- Rear shell of a handset for a patient in bed; it closes the case and holds the circuit board against the front.
- Origin: parting plane z = 0, middle of the top edge; y up, the back at negative z.
- Front shell at the parting plane: 84 mm wide down to y = -76, narrowing to 62 mm at y = -96 and on to 58 mm at its end, y = -156. Its corners are rounded to 10 mm at the top, 25 mm at the waist and 12 mm at the bottom. The edges must meet flush.
- Circuit board: rear face at z = 6.9. Tapping screws, 2.9 x 9.5 with 5.5 mm heads, go in from behind at (±32.5, -65) and (±19, -130). Their heads seat at z = 4.8.
- A spring clip that hangs the handset on a frame tube is riveted on at (±8, -70), with 3 mm rivets, before the case is closed. It lies on the back 40 mm wide, but 80 mm wide from y = -68 up to y = -62.4, where its shelf stands out backward.
- A chip card stands 6 mm out of the top edge and needs guarding.
- The cord leaves through an 8 mm hole centred on z = 0 at the bottom.
- Wiped with disinfectant; 300 a year.

This shell has to reach from the back right through to the board, which asks for tall hollow columns. Moulding in ABS makes them in one piece with the case.

The shell is 16 mm deep with 2 mm walls and 2 degrees of draft, and rounded at the back for the hand. At the parting plane it follows the front's outline.

Four columns rise to z = 6.9 and clamp the board. Each is a well from behind, 6.8 mm wide at its mouth and still about 6.4 mm at the bottom, so a 5.5 mm screw head drops in. A floor 2.1 mm thick takes the head. The well keeps the screw short: from the outer face it would have to be over 20 mm longer. Draft on the columns is only 0.6 degrees, because at 2 degrees the wells would end narrower than the screw heads.

The two upper columns stand at (±32.5, -73), 8 mm lower than the brief has their screws. At y = -65 the clip would cover their wells: the mouths would reach from y = -68.4 to -61.6, right behind its 80 mm wide part, and the screws couldn't go in. Now the mouths end 1.6 mm below the wide part. The board's upper holes and the front's upper screw posts must move down by the same 8 mm, to (±32.5, -73), which is asked of their designers.

Two 3.2 mm holes take the clip's rivets. Two lugs stand 7 mm out at the top and guard the card. The bottom edge has half of the cord's hole.

The model, in FreeCAD:

```python
"""Handset back."""

from math import cos, radians, tan
import FreeCAD as App
import Part
from FreeCAD import Vector

BOARD_T = 1.6
HANDSET_CORNERS = [(29, -156, 12), (31, -96, 25), (42, -76, 25), (42, 0, 10)]
CASE_H = 16
CASE_WALL = 2
CASE_DRAFT = 2
CASE_SCREWS = [(-32.5, -73), (32.5, -73), (-19, -130), (19, -130)]  # the upper wells open just below the clip's wide part
PANEL_Z, WELL_FLOOR = 8.5, 2.1  # top of the board and floor of the screw wells
HANGER_RIVETS = [(-8, -70), (8, -70)]


def rod(d, start, end, at=((0, 0),)):
    """Upright cylinders, from start to end."""
    return [Part.makeCylinder(d / 2, end - start, Vector(x, y, start)) for x, y in at]


def directions(corners):
    """Each corner with the unit vectors of the sides before and after it."""
    for before, (x, y, r), after in zip([corners[-1], *corners], corners, [*corners[1:], corners[0]]):
        a = Vector(x - before[0], y - before[1], 0).normalize()
        b = Vector(after[0] - x, after[1] - y, 0).normalize()
        yield x, y, r, a, b


def outline(corners, z=0):
    """A closed wire at height z; the third number of a corner is its radius."""
    arcs = []
    for x, y, r, a, b in directions(corners):
        p = Vector(x, y, z)
        if r > 0:
            half = a.getAngle(b) / 2
            reach = r * tan(half)
            middle = p + (b - a).normalize() * (r / cos(half) - r)
            arcs.append((p - a * reach, middle, p + b * reach))
        else:
            arcs.append((p, None, p))
    edges = []
    for (start, middle, end), following in zip(arcs, [*arcs[1:], arcs[0]]):
        if middle is not None:
            edges.append(Part.Arc(start, middle, end).toShape())
        edges.append(Part.LineSegment(end, following[0]).toShape())
    return Part.Wire(edges)


def both_sides(half):
    return [*half, *[(-c[0], *c[1:]) for c in half[::-1] if c[0]]]


def grown(corners, by):
    """The corners of a counter-clockwise rounded polygon, moved outward."""
    out = []
    for x, y, r, a, b in directions(corners):
        shift = Vector(a.y + b.y, -a.x - b.x, 0) * (by / (1 + a.dot(b)))
        out.append((x + shift.x, y + shift.y, max(0, r + (by if a.cross(b).z > 0 else -by))))
    return out


def pillar(d, root, tip, at=((0, 0),), draft=1):
    """Drafted round bosses or cores, d across at the root."""
    small = d - 2 * (tip - root) * tan(radians(draft))
    return [Part.makeCone(d / 2, small / 2, tip - root, Vector(x, y, root)) for x, y in at]


def case_body(inset):
    depth = CASE_H - inset
    wires = [outline(grown(both_sides(HANDSET_CORNERS), -inset - z * tan(radians(CASE_DRAFT))), -z) for z in (0, depth)]
    body = Part.makeLoft(wires, True, True)
    return body.makeFillet(4.5 - inset, [e for e in body.Edges if e.CenterOfMass.z < 0.01 - depth])


def case_half():
    lugs = []
    for x in (-29.5, 29.5):  # the lugs that guard the card
        corners = [(x - 1.8, -1, 0), (x + 1.8, -1, 0), (x + 1.5, 7, 0), (x - 1.5, 7, 0)]
        lugs.append(Part.makeLoft([outline(corners), outline(grown(corners, -7 * tan(radians(2))), -7)], True, True))
    half = case_body(0).multiFuse(lugs).removeSplitter()
    half = half.cut(case_body(CASE_WALL))
    return half.cut(Part.makeCylinder(4, 20, Vector(0, -140, 0), Vector(0, -1, 0)))


top = PANEL_Z - BOARD_T
part = case_half()
part = part.multiFuse(pillar(10.2, 1 - CASE_H, top, CASE_SCREWS, 0.6)).removeSplitter()
for core in pillar(6.8, -CASE_H, top - WELL_FLOOR, CASE_SCREWS, 0.6):
    part = part.cut(core)
for hole in rod(3.2, 0, top, CASE_SCREWS) + rod(3.2, -CASE_H, CASE_WALL - CASE_H, HANGER_RIVETS):
    part = part.cut(hole)

result = part
Part.show(result)
```
